- A damper's eye turns on a steel pin between two suspension plates. This part fills the nearer gap, so that the eye cannot wander along the pin.
- Pin: 11.95 mm across.
- From the eye's middle plane, the eye's face is at 9.0 mm and the plate's inner face at 27.4 mm. The eye needs 0.2 mm of play on this side.
- The eye is 20 mm across; stay inside that, so that nothing rubs on the damper's body.
- Load: only light side thrust. The pin carries the damper's force.
- Wet grit, no greasing.
- 200 a year.

The gap less the play gives the length: 27.4 − 9.2 = 18.2 mm. Nothing but light end thrust reaches the part, so strength does not set the wall.

I turn it from 6061-T6 bar and part it off, then tumble and anodise it against wet grit. The 12 mm bore slides over the pin by hand. A 16 mm outside leaves a 2 mm wall, stiff enough to turn without distortion, and stays 2 mm inside the eye's edge all round.

Both ends have 0.5 mm chamfers inside and out. They lead the part onto the pin and leave a flat ring to face the eye. The part is the same at both ends, so it cannot be fitted the wrong way round.

The model, in CadQuery:

```python
"""Short spacer."""

import cadquery as cq

EDGE = 0.5  # lead-in chamfer
PLAY = 0.2  # end play

PLATE_W = 46
BUSH_FLANGE = 3
EYE_BORE = 12
EYE_WIDTH = 18
ARM_PLATE, FORK_W = 6, EYE_WIDTH / 2 + PLAY
OUTER_ARM_W = PLATE_W - 2 * PLAY - BUSH_FLANGE - ARM_PLATE
INNER_ARM_W = OUTER_ARM_W - PLAY - BUSH_FLANGE - ARM_PLATE

result = (
    cq.Workplane("XY", origin=(0, 0, FORK_W))
    .circle(16 / 2)
    .circle(EYE_BORE / 2)
    .extrude(INNER_ARM_W - FORK_W)
    .faces("<Z or >Z")
    .edges()
    .chamfer(EDGE)
)
```
